- Holds a battery pack down on its foam pad in a mobile robot.
- Datum: the top of the floor of the tray round the pack, z 0, at the pack's middle; y along the pack (mm). This floor is 2 thick and runs out to y ±113 in lugs 24 wide, through which the fixing studs rise.
- Fixing points: M4 studs at y ±107.
- Pack: 62 x 188 x 70, 1.48 kg; top at z 73 before the pad is pressed. The pad should be pressed by about 0.8. It is soft closed-cell EPDM foam, 56 x 182 and 3 thick.
- Tray round the pack: outer faces at y ±96.3.
- The pack's lead leaves its top at x -22, y 56, from a block 7 x 14.
- Fitted from above through an opening 227 wide.
- Load: the pack's weight over bumps, or 15 N if the robot is tipped over.
- Dry; 100 a year; removed at each battery change.

The pad gives the hold, so height is the size that matters. The hoop is 72.2 high inside, against 73 for the free pack, and presses the foam by 0.8 when its ears are down on their seats. The nuts then clamp only the ears and cannot crush the pack.

The pad loads the strap far more than the pack does. Soft closed-cell foam pushes back with some 14 to 35 kPa when pressed by a quarter, which over 56 x 182 makes 140 to 360 N. With the tipped pack's 15 N that is 375 N at most, or 188 N on each upright, 6 mm from the nut's edge: 1128 N mm on a section of 24 x 1.5² / 6 = 9 mm³, so 125 MPa. 5052-H32 yields at 160 or more, so a strip 24 wide and 1.5 thick carries it, though a firmer foam would need a new sum. The strip passes 6.5 mm clear of the lead's block. The uprights stand just outside the tray's walls. The ears end at y ±113, which makes the strap 226 long, so it drops through the 227 opening.

5052-H32 folds without cracking and needs no coating in a dry place. The strap is laser cut and bent four times, the ears first, while the strip is still flat enough to handle. Holes of 4.5 mm give the M4 studs some play.

The model, in build123d:

```python
"""Battery strap, drawn upside down: z = 0 is the top of the hoop, and the ears' seating faces are at z = 73.7."""

from build123d import *

BELLY_Z = 110
WALL = 2.5
SHEET = 1.5
TRAY_T = 1.2
TRAY_Z = BELLY_Z + WALL
DECK_Z = TRAY_Z + TRAY_T
BATTERY = (62, 188, 70)
CRADLE_FLOOR = 2
PAD_T = 3
PAD_SQUEEZE = 0.8
BATTERY_Z = DECK_Z + CRADLE_FLOOR + PAD_T - PAD_SQUEEZE
STRAP_W, STRAP_Y, STRAP_SCREW_Y, STRAP_END = 24, 97.5, 107, 113
CLEAR = {2: 2.4, 2.5: 2.7, 3: 3.4, 4: 4.5, 5: 5.5, 6: 6.6}  # clearance holes
BOTH = (1, -1)
STRAP_HOLES = [(0, s * STRAP_SCREW_Y) for s in BOTH]
STRAP_H = BATTERY_Z + BATTERY[2] - DECK_Z - CRADLE_FLOOR
STRAP_HALF = [(STRAP_Y, SHEET / 2), (STRAP_Y, STRAP_H + SHEET / 2), (STRAP_END, STRAP_H + SHEET / 2)]  # upside down
STRAP_SECTION = [(-y, z) for y, z in STRAP_HALF[::-1]] + STRAP_HALF


def bent(section, thickness):
    with BuildSketch(Plane.YZ) as profile:
        with BuildLine():
            FilletPolyline(*section, radius=1.5 * thickness)
        trace(line_width=thickness)
    return profile.sketch


with BuildPart() as strap:
    extrude(bent(STRAP_SECTION, SHEET), amount=STRAP_W / 2, both=True)
    with Locations(*STRAP_HOLES):
        Hole(CLEAR[4] / 2)

result = strap.part
```
